Wafers are rinsed and spun dry in a bowl whose axis is tilted 10°, with the mouth high. This is the bowl's round wall. z runs forward from the back disc; angles are counter-clockwise from the right, seen from the mouth.
- Back: flat disc, 300 across. Front: mouth ring with a 285.8 spigot, 3 long; its shoulder is at z 199.
- Two manifold pads, 46 × 170 × 12, hollowed to 286 diameter, at 45° and 135°, centred on z 104. They must lie flush with the bore.
- A cradle carries the lowest 90°, at z 95 to 99.
- Heater blankets are bonded outside on both flanks.
- Rotor: 222 across. Unbalance: 520 N, 100 from the disc.
- Deionized water, dilute peroxide, 80 °C; no crevices, and nothing that sheds particles.
- 300 a year.

A plain cylinder with two windows is cheapest made from flat sheet: 316L, 2 mm thick, is cut to length and width, rolled, and closed by one weld. Only then does a laser cut the windows, while the shell turns under it. Cut first, they would leave 29 of the 199 mm to bend; the sheet would kink there and stay flat along their edges, and the pads would not lie flush. 316L resists the peroxide and takes an electropolish, which leaves particles little to cling to.

- **Bore 286, length 199:** the mouth ring's spigot enters with 0.1 mm a side. Left open, that gap is a crevice 3 mm deep, so the spigot's end is welded to the bore all round from inside, and the weld ground smooth, before the back disc goes on. The seam of the rolled sheet is ground flush first, or its bead would keep the spigot out. The rotor keeps 32 mm all round.
- **Wall 2 mm:** strength asks for little. Even counting only half the wall because of the windows, 520 N × 100 mm / (π × 144² × 2 / 2) gives 0.8 MPa.
- **Windows, 46.1 × 170.1:** 0.05 mm a side lets the pads be butt-welded flush, so no step or gap holds water. They leave 10 mm of wall at the front and 19 at the back, so both ends stay whole rings.
- **Seam at the top:** it lies midway between the windows, clear of blankets and cradle, and away from the water that runs along the bottom.

The model, in OpenSCAD:

```openscad
// Bowl shell. Two windows take the manifold pads.
// Rolled from sheet; the seam weld at the top is ground flush.
// The end of the mouth ring's spigot is welded to the bore all round from inside.

$fn = 360;
eps = 0.1;

BOWL_D = 286;
BOWL_WALL = 2;
BOWL_R = BOWL_D / 2 + BOWL_WALL;
SHELL_W = -30;
BOWL_BACK_W = -229;
WATER_ANGLE = 45;
GAS_ANGLE = 135;
PAD_TOP = 153;
MANIFOLD_MID = -125;
MANIFOLD_B = 46;
MANIFOLD_L = 170;
PAD_WINDOW = [2 * asin((MANIFOLD_B + 0.1) / BOWL_D), MANIFOLD_L + 0.1];  // angle and length

function polar(radius, angle) = radius * [cos(angle), sin(angle)];

module pad_window(angle) {
    half = PAD_WINDOW[0] / 2;
    start = MANIFOLD_MID - BOWL_BACK_W - PAD_WINDOW[1] / 2;
    translate([0, 0, start])
        linear_extrude(PAD_WINDOW[1])
            polygon([[0, 0], polar(PAD_TOP, angle - half), polar(PAD_TOP, angle + half)]);
}

module shell() {
    length = SHELL_W - BOWL_BACK_W;
    difference() {
        cylinder(h = length, r = BOWL_R);
        translate([0, 0, -eps])
            cylinder(h = length + 2 * eps, d = BOWL_D);
        for (angle = [WATER_ANGLE, GAS_ANGLE])
            pad_window(angle);
    }
}

shell();
```
